An outdoor wall box for a plug-in electricity meter needs its back and two sides, 20,000 a year. Measured from the meter's centre on the back's outer face, the box runs from 221 mm below to 188 above and is 290 wide; the cover's inside lies 122.5 forward, and its side flanges, 286 apart inside, reach back to 104. A floor is spot-welded in at the foot, with flanges inside the back and sides that rise to 201.5 below the meter's centre, and a cap closes the top. A bracket sits on the back with M5 screws at 53.5 across and 26 up and down, an M6 screw at the centre, and 3.6 mm locating holes at (±74, ±26) and (0, ±18.5); screw tips stand up to 5.5 behind the back. The box hangs in rain from 6 mm wall screws, weighs under 8 kg, takes a 440 N push at the meter, and must accept 1 to 2-1/2 inch conduit through the back and either side.

Screw tips 5.5 mm behind the back decide the stand-off: five bosses, 6 high with faces about 19 mm across and 8 mm holes, keep the tips clear of the wall. The sheet is 1.5 mm galvanised steel, worked flat in a progressive die, folded on a press brake and powder coated.

From 99 mm forward the sides step in by 4, so the cover's flanges lie outside them and rain runs down the step. Four dimples, 1.5 high, leave the cover 0.5 of play on each side.

Each of the three knockouts nests five circles, 75 to 35 mm. The middle disc hangs on a 3 mm tie and each ring on one tie a sixth of its diameter, so the disc breaks first. Collars give the bracket's screws 3.2 mm of thread, and six raised pips locate the bracket. Two shallow ribs, 196 long, stiffen the back above and below it.

The part in CadQuery (millimetres):

```python
"""Body. Back and sides.

Seen from the front: x to the right, y up, z forward from the back's outer face. The meter's centre is at x = 0, y = METER_Y.
"""

from math import cos, degrees, radians, sin, sqrt
import cadquery as cq

T, R = 1.5, 1.5  # sheet, inner bend radius
RO = T + R
WIDTH, HEIGHT, DEPTH = 290, 418, 124
BODY_LOW, BODY_HIGH = 6, HEIGHT - RO
PAINT = 0.2  # room for the coat between the sides and the cover
STEP, STEP_Z, STEP_ANGLE = 4, 99, 45  # the sides step in, and make a gutter behind the cover's flanges
DIMPLE_D, DIMPLE_H, DIMPLE_Y, DIMPLE_Z = 3, 1.5, (174, 272), 109.5  # they centre the cover
METER_Y = 227
BOSS_X, BOSS_LOW, BOSS_HIGH = 111, 52, 377
BOSS_D, BOSS_H, BOSS_R = 20, 6, 1.5
BOSS_HOLE = 8
BOSSES = [(x, BOSS_LOW) for x in (-BOSS_X, BOSS_X)] + [(x, BOSS_HIGH) for x in (-BOSS_X, 0, BOSS_X)]
RIB_PITCH, RIB_L, RIB_W, RIB_H = 124, 196, 4, 1.5
KNOCKOUT = (75, 63, 50, 44, 35)  # NEMA conduit holes, 2-1/2 to 1 inch
KNOCKOUT_Y, KNOCKOUT_Z = 75, 53
KNOCKOUT_STEP, SHEAR, TIE = 1, 0.1, 3  # the sheared line is drawn as a hairline, which the paint seals
MOUNT_X, MOUNT_Y = 53.5, 26  # bracket screws
PIPS = [(x, y) for x in (-74, 74) for y in (-MOUNT_Y, MOUNT_Y)] + [(0, -18.5), (0, 18.5)]
PIP_D, PIP_H = 3, 0.6
COLLARS, COLLAR_H = [(0, 0, 6)] + [(x, y, 5) for x in (-MOUNT_X, MOUNT_X) for y in (-MOUNT_Y, MOUNT_Y)], 1.7  # tapped
WELD_Y, WELD_X, WELD_Z = 18, 66, (15, 91)
STEP_FLAT = (STEP - (R + RO) * (1 - cos(radians(STEP_ANGLE)))) / sin(radians(STEP_ANGLE))
STEP_END = STEP_Z + (R + RO) * sin(radians(STEP_ANGLE)) + STEP_FLAT * cos(radians(STEP_ANGLE))
BODY_FRONT = DEPTH - T - PAINT


def on_bend(x, z, r):
    """Where a bend of the step, centred on x, z, meets the step's flat."""
    return x + r * cos(radians(STEP_ANGLE)), z + r * sin(radians(STEP_ANGLE))


def ties(sizes):
    """Of each ring of a knockout: diameter, way to its tie, the tie's width, and the angle at which it is tipped."""
    return [(d, 90 * (i % 2), TIE if d == min(sizes) else d / 6, (-1) ** i * degrees(KNOCKOUT_STEP / d)) for i, d in enumerate(sizes)]


def knockout(sizes):
    """Rings and disc in a sheet on z = 0, sheared through but for their ties, and pushed in and out by turns."""
    nest = cq.Workplane("XY")
    place = cq.Location()
    for (d, way, tie, tip), inner in zip(ties(sizes), (*sizes[1:], 0)):
        hinge = cq.Location((0, 0, 0), (0, 0, 1), way) * cq.Location((sqrt(d ** 2 - tie ** 2) / 2, 0, T / 2))
        nest = nest.union(cq.Workplane(cq.Plane(place * hinge)).box(T, tie, T))
        place = place * hinge * cq.Location((0, 0, 0), (0, 1, 0), tip) * hinge.inverse
        ring = cq.Workplane(cq.Plane(place)).circle(d / 2 - SHEAR)
        if inner:
            ring = ring.circle(inner / 2)
        nest = nest.union(ring.extrude(T))
    return nest


def emboss(length, width, height):
    """The outside of a dimple, rib or boss under z = 0, by the sizes of its top."""
    bump = cq.Workplane("XY").workplane(invert=True)
    if length > width:
        bump = bump.slot2D(length + 2 * height, width + 2 * height)
    else:
        bump = bump.circle(width / 2 + height)
    return bump.extrude(height, taper=45)


down = (0, -1, 0)
knockouts = [cq.Plane((0, KNOCKOUT_Y, 0), down, (0, 0, 1))]
knockouts += [cq.Plane((s * WIDTH / 2, KNOCKOUT_Y, KNOCKOUT_Z), down, (-s, 0, 0)) for s in (1, -1)]
dimples = [cq.Location(cq.Plane((s * (WIDTH / 2 - STEP), y, DIMPLE_Z), down, (-s, 0, 0))) for s in (1, -1) for y in DIMPLE_Y]
ribs = [cq.Location((0, METER_Y + s * RIB_PITCH / 2, 0)) for s in (1, -1)]
bosses = [cq.Location((x, y, 0)) for x, y in BOSSES]

# half of the bent sheet, outside first, then back along the inside
side, front = WIDTH / 2, WIDTH / 2 - STEP
bend_in, bend_out = side - RO, front + R  # centres of the bends
body = (
    cq.Workplane("XZ", origin=(0, BODY_HIGH, 0))
    .moveTo(0, 0)
    .lineTo(bend_in, 0)
    .tangentArcPoint((side, RO), relative=False)
    .lineTo(side, STEP_Z)
    .tangentArcPoint(on_bend(bend_in, STEP_Z, RO), relative=False)
    .lineTo(*on_bend(bend_out, STEP_END, -R))
    .tangentArcPoint((front, STEP_END), relative=False)
    .lineTo(front, BODY_FRONT)
    .lineTo(front - T, BODY_FRONT)
    .lineTo(front - T, STEP_END)
    .tangentArcPoint(on_bend(bend_out, STEP_END, -RO), relative=False)
    .lineTo(*on_bend(bend_in, STEP_Z, R))
    .tangentArcPoint((side - T, STEP_Z), relative=False)
    .lineTo(side - T, RO)
    .tangentArcPoint((bend_in, T), relative=False)
    .lineTo(0, T)
    .close()
    .extrude(BODY_HIGH - BODY_LOW)
    .mirror("YZ", union=True)
)

for places, length, width, height in ((bosses, BOSS_D, BOSS_D, BOSS_H), (ribs, RIB_L, RIB_W, RIB_H), (dimples, DIMPLE_D, DIMPLE_D, DIMPLE_H)):
    bump = emboss(length, width, height)
    outside = bump.faces("<Z").edges().fillet(BOSS_R).val()
    inside = bump.translate((0, 0, T)).val()
    for place in places:
        body = body.union(cq.Workplane(obj=outside.moved(place)))
        body = body.cut(cq.Workplane(obj=inside.moved(place)))
body = body.cut(cq.Workplane("XY").pushPoints(BOSSES).circle(BOSS_HOLE / 2).extrude(-BOSS_H))

nest = knockout(KNOCKOUT).val()
for plane in knockouts:
    body = body.cut(cq.Workplane(plane).circle(KNOCKOUT[0] / 2).extrude(T))
    body = body.union(cq.Workplane(obj=nest.moved(cq.Location(plane))))

meter = cq.Workplane("XY", origin=(0, METER_Y, 0))
for x, y, d in COLLARS:
    body = body.union(meter.moveTo(x, y).circle((d + T) / 2).extrude(-COLLAR_H))
    body = body.cut(meter.moveTo(x, y).circle(d / 2).extrude(2 * T, both=True))
body = body.union(meter.pushPoints(PIPS).circle(PIP_D / 2).extrude(T + PIP_H))
body = body.cut(meter.pushPoints(PIPS).circle(PIP_D / 2).extrude(PIP_H))

for s in (1, -1):  # marks of the spot welds
    marks = [((s * WIDTH / 2, WELD_Y, z), (-s, 0, 0)) for z in WELD_Z] + [((s * WELD_X, WELD_Y, 0), (0, 0, 1))]
    for point, way in marks:
        body = body.cut(cq.Workplane(obj=cq.Solid.makeCone(2.5, 1.5, 0.15, cq.Vector(*point), cq.Vector(*way))))

result = body
```
